- Props the free end of a gantry beam in a plank-stacking machine. Heights are from the floor.
- Below: stands on a foot plate whose top is at 10 mm.
- Side: a horizontal arm, 50 mm square, meets one face of the part with its axis at 1,820 mm. The arm is 90 mm long and ends at the beam's end plate, 65 mm to one side of the beam's axis.
- Load: up to 4 kN downwards at that end plate (half the travelling mass plus half the beam), so the part is bent as well as pressed. The load comes and goes with every plank, about every 30 s.
- Must stay below the beam's top at 1,920 mm.
- Indoors, oily dust. 12 a year.

The load acts beside the post, so bending decides the section, not compression. I take a square tube of 50 x 50 x 3 in S235. It is as wide as the arm, so the arm's side walls meet the post's side walls.

Measured to the post's axis, the lever is 90 + 25 = 115 mm. 4,000 N x 115 mm = 460 N m, and the 65 mm to the side add 260. Over a section modulus of 7.8 cm³ that is 92 MPa at a corner, and the direct load adds 7, even if the post takes both moments whole. Buckling over 1.8 m needs more than 100 kN.

The load comes and goes up to a million times a year, and beside a weld the post's wall bears only some 50 MPa of range for good. So it matters that the beam takes most of both moments: the arm is screwed to the beam's end, which hardly turns. With that end held, the arm turns by 4,000 x 115² / (2 x 210,000 x 195,000) = 0.65 mrad at the post, and the post answers with 3 x 210,000 x 195,000 / 1,800 x 0.00065 = 44 N m, or 6 MPa. If the beam's end gives by 1 mrad in both directions as well, each adds 9 MPa. With the direct 7 that makes a range of 31 MPa, which the tube bears.

The tube is sawn to 1,885 mm. It reaches from the foot plate to 1,895 mm, which leaves 50 mm of plain tube above the arm for the weld and stays under the beam's top. There are no holes. The end edges are broken by 0.3 mm with a flap disc, since hands meet them, and the post is painted.

The part in CadQuery (millimetres):

```python
"""Pale post. It stands along z; its origin is on its axis at half its length, 952.5 mm above the floor."""

import cadquery as cq

PALE_POST = (50, 50, 1885)
EDGE_BREAK = 0.3  # on the edges of both ends, dressed with a flap disc


def face_edges(part):
    """The edges round both faces of a plate, or both ends of a sawn length."""
    return part.faces("|Z").edges()


def box_section(w, h, length, wall, corner=None):
    corner = corner or 2 * wall
    outer = cq.Workplane("XY").box(w, h, length).edges("|Z").fillet(corner)
    bore = (
        cq.Workplane("XY")
        .box(w - 2 * wall, h - 2 * wall, length)
        .edges("|Z")
        .fillet(corner - wall)
    )
    return outer.cut(bore)


part = box_section(*PALE_POST, 3)
part = face_edges(part).chamfer(EDGE_BREAK)

result = part
```
